This is the left upright of a stacker's fixed mast, in which a moving mast climbs on rollers. Heights are from the rail's foot; depths are measured inward from its outer side face.

Requirements:
- Two rollers, 80.4 mm in diameter, run up and down inside it. Their rims lie 12.5 to 44 mm deep. At full lift they stand 1,555 and 1,908 high and press fore and aft with 10 kN each, in opposite directions.
- A side guide pad at 1,984, on two M8 screws 60 mm apart, put in from outside.
- A rear wire guard on six M6 screws, 36 deep, at 588, 788, 1,148, 1,528, 1,748 and 1,908.
- A limit switch at the front on two M4 screws, 24 and 36 deep, at 1,513.
- The foot stands on a steel deck; cross ties lie against the outer face.
- Top no higher than 2,013.
- 400 a year, indoors.

Two rollers that push opposite ways need two parallel tracks joined by a web, so a channel is the natural section. Rolled S355 channel is bought in lengths, sawn and drilled, and it welds to deck and ties.

The section is 105 mm deep with 12 mm walls. That leaves 81 mm between the flanges, 0.6 more than the roller. The web's inner face is 12 mm deep, 0.5 from the rollers' rims. Flanges 50 mm long cover the whole rim and 6 mm more.

Below the rollers the rail bends under 10 kN × 353 mm = 3.5 kN m. At the switch's two holes the section modulus falls to about 53,500 mm³, so this is 66 MPa.

A length of 2,000 mm carries the channel past the upper roller and the guide pad. The guard's threads go in the rear flange and the switch's in the front one; 12 mm takes M6 and M4 without nuts, which the rollers would hit. The pad's screws pass the web through 9 mm holes.

CAD program (CadQuery, mm):

```python
"""Left rail."""

import cadquery as cq

SIDES = (-1, 1)  # front, rear
STROKE = 1500  # of the ram and inner mast; the chains double it
CLEARANCE = 35
FLOOR_T = 12
TOP_T = 20
BAR_H = 65
ARM_Z = CLEARANCE + FLOOR_T
DECK_Z = ARM_Z + BAR_H + TOP_T
RAIL_D = 105
RAIL_T = 12
OUTER_Y, OUTER_FLANGE, OUTER_L = 288, 50, 2000
INNER_Y = 228
GUIDE_Z = 2116
GUIDE_PITCH = 60
FOOT_TIE_Z = 15.5
FOOT_TIE = (20, 2 * (INNER_Y + 4), 25)
CLIP_Y = 252
CLIP_Z = (720, 920, 1280, 1660, 1880, 2040)
LIMIT_GAP = 2
LIMIT_EARLY = 15
LIMIT_SCREWS = (18, 30)
LIMIT_Y, LIMIT_Z = FOOT_TIE[1] / 2 + LIMIT_GAP, DECK_Z + FOOT_TIE_Z + FOOT_TIE[2] / 2 + STROKE - LIMIT_EARLY


def channel(flange):
    """A rail's section: its back on y = 0, its flanges toward +y."""
    outer, inner = RAIL_D / 2, RAIL_D / 2 - RAIL_T
    return (
        cq.Workplane("XY")
        .polyline([
            (-outer, 0), (outer, 0), (outer, flange), (inner, flange),
            (inner, RAIL_T), (-inner, RAIL_T), (-inner, flange), (-outer, flange),
        ])
        .close()
    )


def outer_rail(rear):
    """rear: the side of x on which the guard is screwed."""
    return (
        channel(OUTER_FLANGE)
        .extrude(OUTER_L)
        .copyWorkplane(cq.Workplane("YZ", origin=(rear * RAIL_D / 2, 0, 0)))
        .pushPoints([(OUTER_Y - CLIP_Y, z - DECK_Z) for z in CLIP_Z])
        .circle(6 / 2)
        .cutBlind(-rear * RAIL_T)
        .copyWorkplane(cq.Workplane("XZ"))
        .pushPoints([(s * GUIDE_PITCH / 2, GUIDE_Z - DECK_Z) for s in SIDES])
        .circle(9 / 2)
        .cutBlind(-RAIL_T)
    )


result = (
    outer_rail(1)
    .copyWorkplane(cq.Workplane("YZ", origin=(-RAIL_D / 2, 0, 0)))
    .pushPoints([(OUTER_Y - LIMIT_Y - dy, LIMIT_Z - DECK_Z) for dy in LIMIT_SCREWS])  # for the limit switch
    .circle(4 / 2)
    .cutBlind(RAIL_T)
)
```
